In a flooded ROV thruster, this piece carries the stator and the shaft's bushes in the middle of the duct; 300 are needed a year, for salt water. On the shaft's axis, with z = 0 at the duct's lip and the nose toward +z, the stator (bore 10 mm) lies from z −17.5 to −7.5, the rotor's boss ends at −19.6, and the spinning propeller hub, 40 mm across, ends at −6.8. Two flanged bushes, 5 × 7 × 5 with 1 mm flanges, guide the shaft. The duct offers four pockets at 90°, 8.4 wide, with floors at z −12.5 and outer walls at radius 46.2, and 3 mm thread-forming screws enter radially at z −7: all four in the tail's thruster, but only three in the other four, where the bracket bars the way to the foot at +x; a 40 mm nose cone seats at z 8.5 on two M3 screws at y ±14. The 6 mm cable leaves the stator at x 10 and bends outward at 19 mm radius, and the motor gives 0.5 N m at peak and up to 40 N of thrust.

The piece combines a bearing tube, four arms across the water flow and a curved cable passage. Printing in PA12 powder forms all of it at once; a mould would need four side cores for the screw holes in the feet.

Printed bores come out small and uneven, so one 7 mm bore is reamed right through in a single pass. Both bushes then line up. The tube is 9.7 mm outside, which leaves 0.15 mm all round for glue in the stator. It ends at z −18.5, so the bush's flange stands 0.1 mm from the rotor's boss.

The arms are streamlined, 5 mm thick at the hub and 6.2 mm at the feet. Peak torque puts only 0.5 / 0.046 / 4 = 2.7 N on each foot. Forward thrust lifts the feet off their floors, so the screws carry it. Where there are only three, it falls on the two that face each other, 40 / 2 = 20 N each, which is still little for a 3 mm screw. The feet are 8 mm wide, with 0.2 mm of play a side.

The cable's way is 7 mm wide. A matching hole in the web lets water through, and notches in the hub's rim let it out past the propeller. Heat-set inserts take the nose's screws.

The part in build123d (millimetres):

```python
"""Motor base."""

from build123d import *

INSERT_D, INSERT_L = 4, 5  # heat-set insert M3
DUCT_R = 50
THROAT_R = 40.7
HUB_R, HUB_WALL, HUB_Z, WEB_Z = 20, 2.5, (-6, 8.5), (2.5, 5.5)
ARMS, ARM_T, FOOT_R, FOOT_W, FOOT_Z, ARM_SCREW_Z = 4, 5, 46, 8, -12.5, -7
TUBE_R = 4.85
TUBE_END = -18.5
BUSH_D = 7
STACK_Z = (-17.5, -7.5)
LEAD_X, LEAD_Z, LEAD_BEND_R, LEAD_PLAY = 10, -4.5, 19, 0.5  # the jacketed cable is potted into the stator, and bends out under the nose
NOSE_SCREW_R = 14
MOTOR_CABLE = 6
HIGH = (Align.CENTER, Align.CENTER, Align.MAX)
ABOUT_Z = Plane.XZ  # profiles as (radius, z)


def outline(points, plane=Plane.XY):
    """A face through points (a, b); (a, b, r) is reached on an arc that turns left, or right if r is negative."""
    with BuildSketch(plane) as sketch:
        with BuildLine():
            for start, end in zip(points, [*points[1:], points[0][:2]]):
                if len(end) == 3:
                    RadiusArc(start[:2], end[:2], -end[2])
                else:
                    Line(start[:2], end)
        make_face()
    return sketch.sketch


def insert_hole():
    Cylinder(INSERT_D / 2, INSERT_L + 1.5, align=HIGH, mode=Mode.SUBTRACT)


ARM_SEATS = [Rot(0, 0, 360 / ARMS * k) * Pos(DUCT_R, 0, ARM_SCREW_Z) * Rot(0, 90, 0) for k in range(ARMS)]


def foil(x, z, chord, thick):
    """A streamlined section across the radius x, with its chord along the shaft."""
    with BuildSketch(Plane((x, 0, z), x_dir=(0, 0, 1), z_dir=(1, 0, 0))) as section:
        Ellipse(chord / 2, thick / 2)
    return section.sketch


LEAD_WAY = MOTOR_CABLE + 2 * LEAD_PLAY

with BuildPart() as base:
    arm = loft([foil(HUB_R - 1.5, 1.4, 13.6, ARM_T), foil(THROAT_R + 2, -7.4, 9.4, ARM_T + 1.2)], mode=Mode.PRIVATE)
    foot = extrude(outline([(THROAT_R + 1, FOOT_Z), (FOOT_R, FOOT_Z), (FOOT_R, -2.5), (THROAT_R + 4, -2.5), (THROAT_R + 1, -9)], ABOUT_Z), FOOT_W / 2, both=True, mode=Mode.PRIVATE)
    inner = HUB_R - HUB_WALL
    revolve(outline([(0, TUBE_END), (TUBE_R - 0.5, TUBE_END), (TUBE_R, TUBE_END + 0.5), (TUBE_R, STACK_Z[1]), (TUBE_R + 1.5, STACK_Z[1]), (TUBE_R + 1.5, WEB_Z[0]),
                     (inner, WEB_Z[0]), (inner, HUB_Z[0]), (HUB_R, HUB_Z[0]), (HUB_R, HUB_Z[1]), (inner, HUB_Z[1]), (inner, WEB_Z[1]), (0, WEB_Z[1])], ABOUT_Z), Axis.Z)
    with PolarLocations(0, ARMS):
        add(arm)
        add(foot)
    with Locations((0, 0, HUB_Z[0])):
        with PolarLocations(HUB_R - 1, 3 * ARMS, start_angle=15):
            Box(5, 3.5, 2, mode=Mode.SUBTRACT)  # cooling water leaves here
    with Locations((0, NOSE_SCREW_R, HUB_Z[1]), (0, -NOSE_SCREW_R, HUB_Z[1])):
        Cylinder(INSERT_D + 0.2, INSERT_L + 3, align=HIGH)
        insert_hole()
    Cylinder(BUSH_D / 2, 60, mode=Mode.SUBTRACT)  # one bore for both bushes
    with Locations((LEAD_X, 0, WEB_Z[1]), (-LEAD_X, 0, WEB_Z[1])):
        Cylinder(LEAD_WAY / 2, 8, mode=Mode.SUBTRACT)  # for the stator's cable, and for water
    with BuildSketch(Plane.XY.offset(LEAD_Z)):  # the cable's bend, through web and rim
        with Locations((LEAD_X + 0.1, 0)):
            Circle(LEAD_WAY / 2 - 0.05)
    revolve(axis=Axis((LEAD_X + LEAD_BEND_R, 0, LEAD_Z), (0, 1, 0)), revolution_arc=90, mode=Mode.SUBTRACT)
    with Locations(*[place * Pos(0, 0, FOOT_R - DUCT_R) for place in ARM_SEATS]):
        Cylinder(1.2, 7, align=HIGH, mode=Mode.SUBTRACT)

result = base.part
```
